We need the mount between a drone's electric motor and its printed nose tube. Measure from the tube's front edge, forward positive; angles are from upright.

- Tube: 48.8 mm bore, 53 mm outside. Three M3 screws enter radially 8 mm behind the edge, at 60°, 180° and 300°.
- Motor: its face stands at +2, with four M3 threads on a 25 mm circle at 0°, 90°, 180° and 270°. The turning can is 42.5 mm across and starts 7 mm ahead of that face. Midway between the threads the motor's base is cut away by 17 mm rounds, centred on a 34 mm circle.
- Three motor leads pass through rubber grommets made for an 8 mm hole in a 3 mm panel.
- Cooling air must also pass.
- Peak torque is 1.1 N m; the motor weighs about 225 g and runs warm.
- The propeller is 444 mm across and pulls forward, by at most 60 N at the motor's 740 W.
- Motor and mount must come out forward together for service.
- Quantity: 60 a year.

A warm motor on a thin plastic tube wants a metal seat that centres it, and everything here is round, so I turn the ring from 6061. A 48.5 mm spigot, 16 long, slides dry into the nose, and the shoulder meets the tube's edge. Three M3 threads in its 3.75 mm wall take the radial screws. At 1.1 N m each carries 1.1 / 0.02425 / 3 = 15 N round the tube, and the propeller's pull adds 60 / 3 = 20 N forward: 25 N together. On the tube's 2.1 mm wall that is 25 / (3 × 2.1) = 4 MPa, which the plastic bears easily, so no glue is needed and the ring pulls out with its motor.

The wall behind the motor is 3 mm thick, because the grommets are made for that. It has four 8 mm holes on a 14.5 mm radius, set between the motor's screws: three for leads, the fourth for air. A 10 mm hole lies in the middle.

In front, a cup 53 mm outside and 47 inside carries the nose's line on to +18. It leaves 2.25 mm all round the turning can.

The model, in OpenSCAD:

```openscad
// Motor ring. Along z, from the shoulder that meets the nose. It sits dry on three screws, and comes out with the motor.
// z points forward and x up. NOSE_X, MOTOR_X and RING_SCREW_X are places along the aircraft, where the tube's front edge lies at 228.

$fn = 96;
eps = 0.01;

GLUE = 0.3;  // play on the diameter between the spigot and the tube's printed bore; this joint stays dry
TUBE_D = 52;
TUBE_WALL = 1.6;
BORE_D = TUBE_D - 2 * TUBE_WALL;
SPIGOT_D = BORE_D - GLUE;
SPIGOT_L = 16;
NOSE_X = 228;
COLLAR_D = 53;
MOTOR_X = 230;
MOTOR_PCD = 25;
RING_L = 18;
RING_CUP_D = 47;
RING_BORE_D = 41;
FIREWALL = 3;
RING_VENT_D = 8;
RING_VENT_R = 14.5;
RING_CENTRE_D = 10;
RING_SCREW_X = NOSE_X - SPIGOT_L / 2;
RING_SCREW_ANGLES = [60, 180, 300];

seat = MOTOR_X - NOSE_X;

module profile() {
    polygon([
        [RING_CENTRE_D / 2, seat],
        [RING_CUP_D / 2, seat],
        [RING_CUP_D / 2, RING_L],
        [COLLAR_D / 2 - 0.5, RING_L],
        [COLLAR_D / 2, RING_L - 0.5],
        [COLLAR_D / 2, 0],
        [SPIGOT_D / 2, 0],
        [SPIGOT_D / 2, 0.5 - SPIGOT_L],
        [SPIGOT_D / 2 - 0.5, -SPIGOT_L],
        [RING_BORE_D / 2, -SPIGOT_L],
        [RING_BORE_D / 2, seat - FIREWALL],
        [RING_CENTRE_D / 2, seat - FIREWALL]
    ]);
}

// A hole through the firewall, at radius r and the given angle.
module firewall_hole(r, angle, d) {
    rotate([0, 0, angle])
        translate([r, 0, seat - FIREWALL - eps])
            cylinder(d = d, h = FIREWALL + 2 * eps);
}

difference() {
    rotate_extrude() profile();

    for (angle = [0 : 90 : 270]) {
        firewall_hole(MOTOR_PCD / 2, angle, 3.4);
        firewall_hole(RING_VENT_R, angle + 45, RING_VENT_D);  // cooling air and phase leads
    }

    for (angle = RING_SCREW_ANGLES)
        translate([0, 0, RING_SCREW_X - NOSE_X])
            rotate([0, 90, angle])
                translate([0, 0, RING_BORE_D / 2 - 2])
                    cylinder(d = 3, h = 10);
}
```
